- Joins a ball nut to the vertical slide that it drives. Datum: screw axis, and the nut's lower end as z = 0.
- Ball nut: body 24 mm, 30 mm long; its flange lies on top, with four M4 screws on a 32 mm circle, at 30 degrees either side of the left-right line.
- Slide: its flat rear face is 16 mm in front of the axis. It offers M5 screws at x = ±16, z = 8 mm, and 5 mm pins at x = ±24.5, z = 24 mm, which stand out 8 mm.
- Guide blocks left and right end at z = 13.7 mm. Their steel, up to z = 2.7 mm, is 42 mm apart, and their end caps above it 43 mm. Above the blocks the rails are 61 mm apart.
- A fixed plate stands 16 mm behind the axis.
- Load: 1,300 N along the screw, either way.
- 200 a year.

The bracket must fit between the guide blocks, yet reach pins that stand wider than the gap. So it is T-shaped: a 41 mm wide body up to z = 18 mm, and above the blocks a 58 mm head that takes the pins. The head clears each rail by 1.5 mm, and the back clears the fixed plate by 1 mm.

It is milled from 6061. The 24 mm nut seat runs the full 30 mm, so the nut stands square. The pin holes are reamed to 5.03 mm, to slip over both pins.

The pins set the position and can take the thrust: 1,300 / (2 x 19.6) = 33 MPa in shear. A downward thrust, 16 mm off the slide, pulls each M5 screw with 1,300 x 16 / 8 / 2 = 1,300 N, which its preload covers.

The pins set the body's place and the rails set the blocks'. A 42 mm body would have no play against the blocks' steel for its lowest 2.7 mm, so any error between the two would make it jam or push a block sideways. At 41 mm it has 0.5 mm of play a side, and 2 mm of wall is left outside the M5 threads.

The model, in build123d:

```python
"""Z nut bracket."""

import math
from build123d import *

PY = Vector(0, 1, 0)
UP = Vector(0, 0, 1)
DOWN = -UP
CUT = Mode.SUBTRACT
PITCH = {3: 0.5, 4: 0.7, 5: 0.8, 6: 1, 8: 1.25, 16: 2}
LEAD_IN = 0.5
DOWEL_DEPTH = 11
DOWEL_SLIP = 5.03  # an oversize reamer, where a piece goes over two dowels with round holes
PROFILE = 40
POST_YS = (120, 930)
UPRIGHT_Y = 625
FRONT_GAP = (POST_YS[0] + PROFILE / 2, UPRIGHT_Y - PROFILE)
BLOCK_H = 28
MODULE_H = 68
HEAD_Y = 405
HEAD_PLATE = 12
RIB = 4
Z_BASE_Y = FRONT_GAP[1] - MODULE_H - HEAD_PLATE - HEAD_Y
SLIDE_Y = Z_BASE_Y - RIB - BLOCK_H - HEAD_PLATE
Z_SCREW_Y = Z_BASE_Y - 16
Z_NUT_H = 30
Z_NUT_D = 24
Z_NUT_PCD = 32
Z_NUT_SCREW = (16, 8)
Z_NUT_DOWEL = (24.5, 24)


def circle_of(pcd, angles):
    return [(pcd / 2 * math.cos(math.radians(a)), pcd / 2 * math.sin(math.radians(a))) for a in angles]


def on_z(z, points):
    return [(a, b, z) for a, b in points]


def both(half):
    return (-half, half)


Z_NUT_SCREWS = circle_of(Z_NUT_PCD, (30, 150, 210, 330))


def rods(d, points, way, length, mode=Mode.ADD):
    with Locations(*[Plane(p, z_dir=way) for p in points]):
        Cylinder(d / 2, length, align=(Align.CENTER, Align.CENTER, Align.MIN), mode=mode)


def holes(d, points, way, depth):
    rods(d, points, way, depth, CUT)


def sinks(d, small, points, way):
    """A 90 degree cone from d at the face down to small."""
    with Locations(*[Plane(p, z_dir=way) for p in points]):
        Cone(d / 2, small / 2, (d - small) / 2, align=(Align.CENTER, Align.CENTER, Align.MIN), mode=CUT)


def tapped(size, points, way, depth):
    """Blind threads, with the tap drill three pitches deeper."""
    holes(size, points, way, depth)
    holes(size - PITCH[size], points, way, depth + 3 * PITCH[size])


def seats(d, points, way, depth):
    """Bores that fit, with a lead-in."""
    holes(d, points, way, depth)
    sinks(d + 2 * LEAD_IN, d, points, way)


def outline(points, plane=Plane.XY, radii=None):
    """A polygon; radii maps the numbers of corners to their radius."""
    with BuildSketch(plane) as sketch:
        Polygon(*points, align=None)
        for k, radius in (radii or {}).items():
            fillet(sketch.vertices().sort_by_distance((*points[k], 0))[0], radius)
    return sketch.sketch


def prism(sketch, way, length, mode=Mode.ADD):
    extrude(sketch, length, dir=way, mode=mode)


def mirrored_half(points):
    return points + [(-a, b) for a, b in reversed(points) if a]


front, (x, z) = SLIDE_Y + HEAD_PLATE - Z_SCREW_Y, Z_NUT_DOWEL
with BuildPart() as bracket:
    # The body has 0.5 of play to the guide block on each side
    prism(outline(mirrored_half([(20.5, 0), (20.5, z - 6), (x + 4.5, z - 6), (x + 4.5, Z_NUT_H)]), Plane.XZ.offset(-front), {1: 5, 6: 5}), PY, 15 - front)
    seats(Z_NUT_D, [(0, 0, Z_NUT_H)], DOWN, Z_NUT_H)
    tapped(4, on_z(Z_NUT_H, Z_NUT_SCREWS), DOWN, 11.5)
    tapped(5, [(v, front, Z_NUT_SCREW[1]) for v in both(Z_NUT_SCREW[0])], PY, 11)
    seats(DOWEL_SLIP, [(v, front, z) for v in both(x)], PY, DOWEL_DEPTH)

result = bracket.part
```
